- Spacer between two O-rings in the bore of a small air valve. It keeps them in place while a spool slides through, guides the spool, and lets air in at a port.
- Datum: the port's axis, across the bore.
- Bore: 8.2 mm, reamed plastic; the spacer must stay put in it.
- O-rings: 1.2 mm cord, centred 3.25 mm to each side; each needs a space 1.5 mm long at the bore wall.
- Spool: 6.15 mm lands, 3 mm stroke, hard-anodised aluminium.
- Port: a slot from below, 6.6 mm across the bore and 3.6 mm along it.
- Load: 7 bar on one ring pushes it endways with 16 N.
- Greased once, for life. 700,000 a year.

At 700,000 a year, with a sliding contact on hard-anodised metal, this is an acetal moulding.

The body is 5 mm long, which leaves 1.5 mm for each ring at the bore wall. Near the spool a small lip at each end reaches 0.25 mm further and keeps the moving land from dragging the ring out of its space.

The outside is 8.28 mm, a 0.08 mm press in the bore, with tapered ends to start it. The 6.3 mm bore guides the 6.15 mm spool. Loose, the cage has 0.075 mm a side, but the press can close its bore by about 0.08 mm, to 6.22 mm, and then only 0.035 mm a side is left. So gauge the first mouldings pressed in: if the bore comes out under 6.2 mm, the mould needs a thicker core pin.

Two windows, 3.2 mm long, open the cage towards the port and opposite it. Between them stand two posts 2 mm wide and about 1 mm thick. They carry the 16 N at about 4 MPa.

The rims beside the windows are 0.9 mm long. That keeps them stiff for pressing in, but it covers part of the air's way past the spool's edge.

The model, in OpenSCAD:

```openscad
// Seal cage. Pressed into the bore over each port. Its lips keep the rings in their grooves and guide the spool.
// Here z runs along the valve's bore, and the port's axis is x.

$fn = 96;

PORT_PITCH = 6.5;
SEAL_GROOVE = 1.5;
BORE = 8.2;
LAND = 6.15;
CAGE_BORE = LAND + 0.15;

end = (PORT_PITCH - SEAL_GROOVE) / 2;
half = [
    [BORE + 0.08, end - 0.15],
    [BORE - 0.1, end],
    [CAGE_BORE + 0.8, end],
    [CAGE_BORE + 0.3, end + 0.25]
];

// A round piece about z from steps [diameter, z], given from below.
module turned(steps, bore = 0) {
    rim = [for (s = steps) [s[0] / 2, s[1]]];
    rotate_extrude()
        polygon(concat(
            [[bore / 2, rim[0][1]]],
            rim,
            [[bore / 2, rim[len(rim) - 1][1]]]
        ));
}

difference() {
    turned(
        concat([for (i = [len(half) - 1 : -1 : 0]) [half[i][0], -half[i][1]]], half),
        bore = CAGE_BORE
    );
    for (x = [1, -5])
        translate([x, -5, 0.9 - end])
            cube([4, 10, 2 * (end - 0.9)]);
}
```
